The rear body of a robot's spring balancer hangs between two cheeks and passes the spring pull to them. Zero is the trunnion axis; x runs forward along the rod, y across.

- Trunnions: a needle bearing 62 mm across and 22 mm wide on each side, pressed in. The cheeks are at y = ±162.
- Can: a steel tube with a 270.75 mm spigot that ends at x = 120. Four M16 × 300 bolts at y = ±89, z = ±128 pull it against this part; their heads bear at x = 405, on a front plate that closes the can.
- Inside: springs 246 mm and a piston 250 mm across; the piston comes back to x = −113. The rod's nut, 42 mm over corners, and the rod's end reach x = −126.
- Rear: a removable 150 mm cover on four M6, 112 mm circle.

The pull is 22 kN, varying with each swing. It must breathe, and be liftable by crane. 1,500 a year.

The pull enters at four bolts, 5.5 kN each, and leaves at two trunnions, 11 kN each. A pot with bosses and lugs joins these points directly. I cast it in ductile iron from a split pattern with one core, and mill the joints. Square to the parting, the rear face and the mouth would stand up to 143 mm deep without draft, and would tear the mould. So both lean 1.1°, which is 2.7 mm over that depth. The mouth has 3 mm for milling at its outer edge and 6 mm at the parting. The core's end leans as much, to leave its box.

The bore stays as cast at 254 mm, which leaves 2 mm round the piston. The round body is up to 310 mm across, and the wall is about 25 mm beside the trunnions. Bosses end at y = ±158, 4 mm from each cheek. Their bearing seats are bored to 61.97 mm for a tight fit.

The can sits in a 271 mm seat, 10 mm deep. The floor's inner face leans from x = −119.5 at the parting to −117 at its sides, at least 4 mm behind the piston, and an 88 mm opening lets the nut and rod end pass. The cover's threads go right through the floor, which is at least 12 mm thick there, so long screws can push the piston during service. Four 8 mm vents and an M12 lifting thread complete it. On a boss 20 mm across at its top and left as cast, the 30 mm collar of an M12 eye bolt couldn't seat, and a 20 mm thread would be 0.5 mm shorter than the bolt's shank. So the boss is 32 mm across at its top, cast 3 mm higher and milled flat, and the thread is 24 mm deep.

CAD program (build123d, mm):

```python
"""Balancer housing."""

import math
from typing import NamedTuple
from build123d import *

DRAFT, LEAST_DRAFT, STOCK, LEAD_IN = 1.5, 1.1, 3, 0.8
LEAN = math.tan(math.radians(LEAST_DRAFT))
PUSH = 0.01
LIGHT_PRESS = 0.012
PRESS = 0.02
PITCH = {3: 0.5, 4: 0.7, 5: 0.8, 6: 1, 8: 1.25, 10: 1.5, 12: 1.75, 16: 2}
CLEARANCE = {3: 3.4, 4: 4.5, 5: 5.5, 6: 6.6, 8: 9, 10: 11, 12: 13.5, 16: 17.5}
COUNTERBORE = {4: 8, 5: 10, 6: 11, 8: 15, 10: 18, 12: 20, 16: 26}
TOOLING_D = 8  # holes by which a casting is held on the machine
FLAT_CORNER = 16
MEDIUM = 3.04


def up(z, x=0, y=0):
    return Plane((x, y, z), (1, 0, 0), (0, 0, 1))


def right(y, x=0, z=0):
    return Plane((x, y, z), (1, 0, 0), (0, -1, 0))


def left(y, x=0, z=0):
    return Plane((x, y, z), (1, 0, 0), (0, 1, 0))


def front(x, y=0, z=0):
    return Plane((x, y, z), (0, 1, 0), (1, 0, 0))


def rear(x, y=0, z=0):
    return Plane((x, y, z), (0, 1, 0), (-1, 0, 0))


def polar(radius, angle):
    return radius * math.cos(math.radians(angle)), radius * math.sin(math.radians(angle))


def circle(d, count, start=0):
    return [polar(d / 2, start + 360 * k / count) for k in range(count)]


def corners(width, height):
    return [(u * width / 2, v * height / 2) for u in (1, -1) for v in (1, -1)]


CENTRE = [(0, 0)]


class Seat(NamedTuple):
    """A round face on `floor`, cut from `rise` above it. A fit has a finished wall and a lead-in; `keep` is a spigot left standing."""

    name: str
    floor: Plane
    d: float
    rise: float = STOCK + 1
    fit: bool = False
    keep: float = 0


class Flat(NamedTuple):
    """A face on `floor` within a convex outline."""

    name: str
    floor: Plane
    outline: list
    rise: float = STOCK + 1
    corner: float = FLAT_CORNER


class Undercut(NamedTuple):
    """A circlip's groove in a bore."""

    name: str
    floor: Plane
    d: float
    rise: float


CORD_WIDTH = 3.175
CORD_DEPTH = 1.9


class Channel(NamedTuple):
    """A groove in `face` for an O-ring that is laid along the edge of `outline`, and squeezed by a fifth."""

    name: str
    face: Plane
    outline: Face


class Holes(NamedTuple):
    """Holes down from `face`: tapped if they have a pitch, with a counterbore (d, depth) if one is given."""

    name: str
    face: Plane
    points: list
    d: float
    depth: float
    pitch: float = 0
    through: bool = False
    reamed: bool = False
    counterbore: tuple = ()

    @property
    def drill_d(self):
        return round(self.d - self.pitch - 0.3 * self.reamed + 0.01, 1)

    @property
    def drill_depth(self):
        return self.depth if self.through else self.depth + 2 * self.pitch + 2 * self.reamed


class Slot(NamedTuple):
    """A milled slot with round ends, along x of `face`."""

    name: str
    face: Plane
    width: float
    length: float
    depth: float


def tapped(name, face, points, m, depth, through=False):
    return Holes(name, face, points, m, depth, PITCH[m], through)


def tooling(face, points, depth):
    return Holes("tooling holes", face, points, TOOLING_D, depth, through=True)


class Bolts(NamedTuple):
    """A pattern of ISO 4762 screws. Its face is the joint face and looks toward the heads, which bear `grip` above it, `sunk` below the surface."""

    points: list
    m: int
    length: float
    grip: float
    sunk: float = 0
    face: Plane = Plane.XY

    def on(self, face):
        return self._replace(face=face)

    def places(self):
        return [self.face.offset(self.grip).location * Pos(*point) for point in self.points]

    def tapped(self, name, through=0):
        depth = through or math.ceil(self.length - self.grip + 2 * PITCH[self.m])
        return tapped(name, self.face, self.points, self.m, depth, bool(through))

    def cleared(self, name):
        top = self.grip + self.sunk
        counterbore = (COUNTERBORE[self.m], self.sunk) if self.sunk else ()
        return Holes(name, self.face.offset(top), self.points, CLEARANCE[self.m], top, through=True, counterbore=counterbore)


def cutters(feature):
    if isinstance(feature, Seat):
        wall, spigot, rise = feature.d / 2, feature.keep / 2, feature.rise
        mouth = [(wall, rise - LEAD_IN), (wall + LEAD_IN, rise)] if feature.fit and not spigot else [(wall, rise)]
        nose = [(spigot - LEAD_IN, rise), (spigot, rise - LEAD_IN)] if feature.fit and spigot else [(spigot, rise)]
        return [revolved([(spigot, 0), (wall, 0), *mouth, *nose], feature.floor)]
    if isinstance(feature, Flat):
        return [prism(contour(feature.outline, feature.corner), feature.floor, feature.rise)]
    if isinstance(feature, Undercut):
        return [prism(disc(feature.d), feature.floor, feature.rise)]
    if isinstance(feature, Channel):
        outer, inner = (feature.outline.outer_wire().offset_2d(side * CORD_WIDTH / 2) for side in (1, -1))
        return [prism(Face(outer, [inner]), feature.face.offset(-CORD_DEPTH), CORD_DEPTH + 0.5)]
    if isinstance(feature, Slot):
        return [prism(stadium(feature.length, feature.width), feature.face.offset(-feature.depth), feature.depth + 0.5)]
    wall, floor = feature.d / 2, -feature.drill_depth - feature.through
    steps = [(wall, 0.5)]
    if feature.counterbore:
        steps = [(feature.counterbore[0] / 2, 0.5), (feature.counterbore[0] / 2, -feature.counterbore[1]), (wall, -feature.counterbore[1])]
    if feature.pitch and not feature.through:
        steps += [(wall, -feature.depth), (feature.drill_d / 2, -feature.depth)]
    if feature.reamed:
        steps += [(wall, floor + 0.5), (feature.drill_d / 2, floor + 0.5)]
    hole = revolved([(0, 0.5), *steps, (steps[-1][0], floor), (0, floor)])
    return [feature.face.location * Pos(*point) * hole for point in feature.points]


def machine(features):
    """Cuts the features into the part that is being built: the faces, then the holes."""
    for holes in (False, True):
        if tools := [tool for feature in features if isinstance(feature, Holes) == holes for tool in cutters(feature)]:
            add(tools, mode=Mode.SUBTRACT)


def contour(points, radius=0):
    """A sketch through the corners (u, v) or (u, v, radius)."""
    if sum(a[0] * b[1] - a[1] * b[0] for a, b in zip(points, [*points[1:], points[0]])) < 0:
        points = points[::-1]
    with BuildSketch() as sketch:
        Polygon(*[p[:2] for p in points], align=None)
        for u, v, *own in points:
            if corner := (own[0] if own else radius):
                fillet(sketch.vertices().sort_by_distance((u, v, 0))[0], corner)
    return sketch.sketch


def disc(d):
    with BuildSketch() as sketch:
        Circle(d / 2)
    return sketch.sketch


def stadium(length, width):
    with BuildSketch() as sketch:
        SlotOverall(length, width)
    return sketch.sketch


def revolved(profile, plane=Plane.XY):
    """A solid of revolution about the plane's normal, from corners (radius, height) or (radius, height, fillet)."""
    with BuildPart() as solid:
        revolve(Plane.XZ * contour(profile), Axis.Z)
    return solid.part.moved(plane.location)


def solid_of(room, plane):
    """What a bore's profile encloses."""
    return revolved([(0, room[0][1]), *room, (0, room[-1][1])], plane)


def drafted(outline, parting, ahead, behind=0, edge=0, draft=DRAFT):
    """The outline drawn out from the parting plane with draft, ahead of it and behind it, its far edges rounded."""
    with BuildPart() as slab:
        for height, way in ((ahead, 1), (behind, -1)):
            if height:
                with BuildPart(mode=Mode.PRIVATE) as half:
                    extrude(outline, height, (0, 0, 1), taper=draft)
                    if edge:
                        fillet(half.edges().group_by(Axis.Z)[-1], edge)
                add(half.part if way > 0 else half.part.mirror(Plane.XY))
    return slab.part.moved(parting.location)


def prism(outline, plane, height):
    with BuildPart() as solid:
        extrude(plane * outline, height, plane.z_dir)
    return solid.part


def block(x, y, z, radius=0):
    with BuildPart() as solid:
        with Locations((sum(x) / 2, sum(y) / 2, sum(z) / 2)):
            Box(x[1] - x[0], y[1] - y[0], z[1] - z[0])
        if radius:
            fillet(solid.edges(), radius)
    return solid.part


def window(u, v, radius):
    return contour([(u[0], v[0]), (u[1], v[0]), (u[1], v[1]), (u[0], v[1])], radius)


def slab(u, v, parting, reach, radius=0, edge=0):
    """A block with the least draft both ways from the parting; it has the sizes u and v at `reach` from it."""
    lean = reach * LEAN
    return drafted(window((u[0] - lean, u[1] + lean), (v[0] - lean, v[1] + lean), radius), parting, reach, reach, edge, LEAST_DRAFT)


def cut(*solids):
    for solid in solids:
        add(solid, mode=Mode.SUBTRACT)


class Bearing(NamedTuple):
    """The rings named in `pressed` sit tight. The other one is a push fit, so that no pressing force goes through the balls and they keep their play."""

    name: str
    bore: float
    d: float
    width: float
    grams: int
    pressed: str
    overhang: float = 0  # of the inner ring, on either side
    tighter: float = 0  # in the housing than on the shaft

    @property
    def press(self):
        return PRESS if self.bore > 30 else LIGHT_PRESS

    @property
    def journal(self):
        return (self.bore + (self.press if "inner" in self.pressed else -PUSH)) / 2

    @property
    def seat(self):
        return (self.d + (-self.press - self.tighter if "outer" in self.pressed else PUSH)) / 2


BALANCER_BEARING = Bearing("needle roller bearing NA4908-2RS C3", 40, 62, 22, 230, "inner and outer", 0.5, 0.012)  # its rings are pressed on apart, the outer one in a P7 seat
BALANCER_HALF = 158
HOUSING_X, HOUSING_R, HOUSING_BORE, HOUSING_END = (-135, 130), 155, 254, -117
CAN_D = 273.05
CAN_X = (120, 392)
CAN_SPIGOT = 271
LUGS, LUG_R = corners(178, 256), 22
PLATE_X = (CAN_X[1], 405)
TIE_BOLTS = Bolts(LUGS, 16, 300, PLATE_X[1] - HOUSING_X[1], face=front(HOUSING_X[1]))  # 45 N m, to spare the front plate's lugs
END_COVER_D, END_COVER_SEAT = 150, HOUSING_X[0] + MEDIUM
END_COVER_SCREWS = Bolts(circle(112, 4), 6, 12, MEDIUM, face=rear(END_COVER_SEAT))
HOUSING_ROOM = [(HOUSING_BORE / 2, HOUSING_END - 3, 10), (HOUSING_BORE / 2, HOUSING_X[1] + 10)]  # its rear end is then cut back with draft, to HOUSING_END at the sides
REAR_OPENING = 88


def housing_casting():
    back, mouth, (lug_y, lug_z) = HOUSING_X[0], HOUSING_X[1] + STOCK, (reach + LUG_R for reach in LUGS[0])
    side, lift = HOUSING_R + 5, HOUSING_R + 10 + STOCK
    with BuildPart() as housing:
        add(revolved([(0, back - 5), (HOUSING_R - 26, back - 5), (HOUSING_R, back + 20, 8), (HOUSING_R, -62, 4), (HOUSING_R - 7, -54, 3), (HOUSING_R - 7, -46, 3), (HOUSING_R - 3, -40, 4),
                      (HOUSING_R - 3, 60), (CAN_D / 2 + 6.5, mouth), (CAN_D / 2 + 6.5, mouth + 10), (0, mouth + 10)], front(0)))
        add(slab((mouth - 86, mouth + 30), (-lug_z, lug_z), right(0), lug_y, 14, 11))
        # The rear face and the mouth lean away from the parting, so that the pattern draws.
        add(slab((back + side * LEAN, mouth), (-200, 200), right(0), side), mode=Mode.INTERSECT)
        add(drafted(disc(112), right(0), BALANCER_HALF + STOCK, BALANCER_HALF + STOCK))
        add(drafted(disc(38), up(0, -20), lift + 2, draft=1) & slab((-60, 20), (0, lift), right(0), 20))  # 32 across at its top
        core = solid_of(HOUSING_ROOM, front(0)) & slab((HOUSING_END, 200), (-200, 200), right(0), HOUSING_BORE / 2 + 3)
        cut(core, prism(disc(REAR_OPENING), front(back - 5), 25))
    return housing.part


HOUSING_CUTS = [
    Seat("mouth", front(HOUSING_X[1]), 380, 2 * STOCK + 1),  # its draft adds to the stock at the parting
    Seat("can seat", front(CAN_X[0]), CAN_SPIGOT, HOUSING_X[1] - CAN_X[0], fit=True),
    TIE_BOLTS.tapped("tie bolts"),
    Seat("cover seat", rear(END_COVER_SEAT), END_COVER_D + 2),
    END_COVER_SCREWS.tapped("cover screws", 15),
    Holes("vents", rear(HOUSING_X[0]), [polar(112, 90 + k * 8) for k in (-1.5, -0.5, 0.5, 1.5)], TOOLING_D, 20, through=True),
    tooling(rear(HOUSING_X[0]), [polar(112, 270)], 20),
    Seat("lifting face", up(HOUSING_R + 10, -20), 40),  # for the eye bolt's 30 mm collar
    tapped("lifting eye", up(HOUSING_R + 10, -20), CENTRE, 12, 24),
    *[Seat("trunnion face", face, 124) for face in (left(BALANCER_HALF), right(-BALANCER_HALF))],
    *[Seat("bearing seat", face.offset(-BALANCER_BEARING.width), 2 * BALANCER_BEARING.seat, BALANCER_BEARING.width, fit=True) for face in (left(BALANCER_HALF), right(-BALANCER_HALF))],
    *[Seat("pin relief", face.offset(-BALANCER_BEARING.width - 2), BALANCER_BEARING.d - 10, 2) for face in (left(BALANCER_HALF), right(-BALANCER_HALF))],
]
blank = housing_casting()
features = HOUSING_CUTS

with BuildPart() as piece:
    add(blank)
    machine(features)

result = piece.part
```
